A temperature controller hangs beside the top beam of a transformer. Datum: the middle line of the beam's flat top, at the controller's centre; y points outward.

- Beam: top 60 wide, with two tapped M5 holes on the middle line, 50 apart.
- Controller: 0.9 kg, 150 wide, 60 deep. Its back stands at y 72 and has four M5 threads, 60 apart across, at 24 and 54 below the beam's top.
- Threaded rod ends stick out of the beam's side to y 58 and must not be touched. Below, a nut's top is 68 under the beam's top.
- The controller's earth lead, 75 long, leaves its back near the top and needs an M5 screw of its own. The bracket is part of the earth path. It is painted; serrated washers lie under the earth lead's lug and under the heads of the two beam screws.
- The core hums at 100 Hz.
- 300 a year.

The part has to reach over the rod ends, hang down behind the controller and conduct to earth. One folded strip of S235 does all three, with no weld in the earth path.

The strip is 90 wide and 6 thick. It lies on the beam from 15 behind the middle line, runs out to y 72 and turns down with an inside radius of 6. Its inner face is then at y 66, 8 clear of the rod ends. It ends 65 below the beam's top, above the nut.

Six plain holes of 5.5 take the two beam screws and the four controller screws. A tapped M5 hole in the top, at y 48, takes the earth lead, whose screw stays reachable from above. This thread and the seats of the three serrated washers are masked from the paint; otherwise paint may break the earth lead's bond to the beam.

The controller's 9 N acts about 102 from the beam screws. Across their holes that is 9 × 102 / 474 mm³ = 2 MPa, so the thickness is there for stiffness against the hum and for the earth screw's thread.

For the hum, 5 mm would be too thin. Held at the beam screws, such a strip has 3 × 210 000 × 938 / 102³ = 557 N/mm, and 0.9 kg on it swings at 125 Hz. The controller's tilting and the strip's own 0.5 kg bring that down toward the hum's 100 Hz. At 6 thick the same sum gives 165 Hz. Tilting and the strip's own weight, here 0.6 kg, lower this too, but the thickness raises every figure by about 1.2^1.5 = 1.31, so what would lie near 100 Hz comes to about 130 Hz, clear of the hum.

CAD program (CadQuery, mm):

```python
"""Controller bracket. From the middle of the beam's top, out over the clamp nuts and down."""

import cadquery as cq

CORE_STEPS = ((180, 128), (170, 160), (160, 180), (140, 210), (120, 230), (100, 244), (70, 260))
CORE_Y = CORE_STEPS[-1][1] / 2
BEAM_H = 110
BEAM_W = 60
TOP_BEAM_Z = 1260
TIE_T = 8
TIE_STRIP_T = 2
BEAM_IN = CORE_Y + TIE_STRIP_T + TIE_T
BEAM_Y = BEAM_IN + BEAM_W / 2
TOP_BEAM_TOP = TOP_BEAM_Z + BEAM_H / 2
CONTROLLER_HOLES, CONTROLLER_HOLES_Z = (60, 30), 1276
BRACKET_W, BRACKET_T, BRACKET_BEND, BRACKET_Y, BRACKET_DROP = 90, 6, 6, 242, 71  # at 5 thick it would swing near the core's 100 Hz
BRACKET_BOLTS, BRACKET_END = 50, 15
BRACKET_EARTH_AT = (-30, 48, BRACKET_T)  # the screw for the controller's earth lead
CLEAR = {3: 3.1, 5: 5.5, 6: 6.6, 8: 9, 10: 11, 12: 13.5, 16: 17.5}

CONTROLLER_SCREWS = [(sx * CONTROLLER_HOLES[0] / 2, CONTROLLER_HOLES_Z + sz * CONTROLLER_HOLES[1] / 2) for sx in (-1, 1) for sz in (-1, 1)]
BRACKET_BACK = BRACKET_Y - BEAM_Y

bracket = (
    cq.Workplane("YZ")
    .moveTo(-BRACKET_END, 0)
    .lineTo(BRACKET_BACK - BRACKET_T - BRACKET_BEND, 0)
    .tangentArcPoint((BRACKET_BEND, -BRACKET_BEND))
    .lineTo(BRACKET_BACK - BRACKET_T, BRACKET_T - BRACKET_DROP)
    .lineTo(BRACKET_BACK, BRACKET_T - BRACKET_DROP)
    .lineTo(BRACKET_BACK, -BRACKET_BEND)
    .tangentArcPoint((-BRACKET_BEND - BRACKET_T, BRACKET_BEND + BRACKET_T))
    .lineTo(-BRACKET_END, BRACKET_T)
    .close()
    .extrude(BRACKET_W / 2, both=True)
)
bracket = (
    bracket.copyWorkplane(cq.Workplane("XY"))
    .pushPoints([(side * BRACKET_BOLTS / 2, 0, BRACKET_T) for side in (-1, 1)])
    .hole(CLEAR[5], BRACKET_T)
)
bracket = (
    bracket.copyWorkplane(cq.Workplane("XZ", origin=(0, BRACKET_BACK - BRACKET_T, 0)))
    .pushPoints([(x, z - TOP_BEAM_TOP) for x, z in CONTROLLER_SCREWS])
    .hole(CLEAR[5], BRACKET_T)
)
bracket = (
    bracket.copyWorkplane(cq.Workplane("XY"))
    .pushPoints([BRACKET_EARTH_AT])
    .hole(5, BRACKET_T)  # M5, earth screw
)

result = bracket
```
